This plate closes the front of a glass manipulator's chassis and carries the sliding front axle. Heights are from the ground, sideways sizes from the centre line. Behind it lies a welded box 460 mm wide, from 144 to 294 high, with a battery box standing on top.

On its front sit two upright brackets, 25 thick, centred 147.5 to each side and touching it from 146 to 398 high. Two lugs for a 6 kN sideways actuator stand 112 to the right, at 251.5 and 288.5. In the worst case one bracket brings 16 kN upward, acting 238 ahead of the plate. Two cables of 11 and 7 mm pass through at the centre, 226 high, and swing a little as the axle shifts. It is used outdoors; we need 150 a year.

The brackets reach 104 mm higher than the box behind, so the plate has to be more than a lid. I make it one piece of 8 mm S355, laser-cut and welded to floor, top and walls.

The lower part is 460 wide and 150 high and covers the box exactly. From there an upstand rises to 400, just over the brackets' 398. It is 332 wide, which leaves 6 mm outside each bracket for a weld. The brackets stiffen the upstand like ribs, so it needs no ribs of its own. The inner corners, where the upstand meets the shoulders, are rounded with 20 mm, because a sharp corner there would gather stress.

The cable hole is 44 mm, which leaves about 10 mm outside either cable. That isn't enough to keep them off its edge: the axle shifts up to 50 mm to each side and draws them against it, and bare laser-cut steel would chafe through their sheaths. So I line the hole with a bought rubber grommet for 8 mm plate, with a 2 mm wall; about 8 mm stays free outside either cable. It is pushed in once the chassis is welded and painted, and before the cables go in. The model shows the plate alone, with the 44 mm hole that the grommet sits in.

The model, in CadQuery:

```python
"""Front plate, drawn lying flat: x runs sideways from the centre line, y is the height from the ground, and the thickness is centred on z = 0."""

import cadquery as cq

BASE_HALF = 230
BASE_Z = 144
BASE_TOP = 294
FRAME_T = 8
FRONT_PLATE_HALF, FRONT_PLATE_TOP, AXLE_CABLE_HOLE = 160, 400, (0, 226, 44)


def make_front_plate():
    half = [(BASE_HALF, BASE_Z), (BASE_HALF, BASE_TOP), (FRONT_PLATE_HALF + 6, BASE_TOP), (FRONT_PLATE_HALF + 6, FRONT_PLATE_TOP)]
    inner_corners = cq.selectors.BoxSelector(
        (-BASE_HALF + 1, BASE_TOP - 1, -FRAME_T), (BASE_HALF - 1, BASE_TOP + 1, FRAME_T)
    )
    return (
        cq.Workplane("XY")
        .polyline([*half, *[(-y, z) for y, z in half[::-1]]])
        .close()
        .pushPoints([AXLE_CABLE_HOLE[:2]])
        .circle(AXLE_CABLE_HOLE[2] / 2)  # lined with a rubber grommet after painting
        .extrude(FRAME_T / 2, both=True)
        .edges("|Z")
        .edges(inner_corners)
        .fillet(20)
        .edges("|Z and >Y")
        .fillet(10)
    )


result = make_front_plate()
```
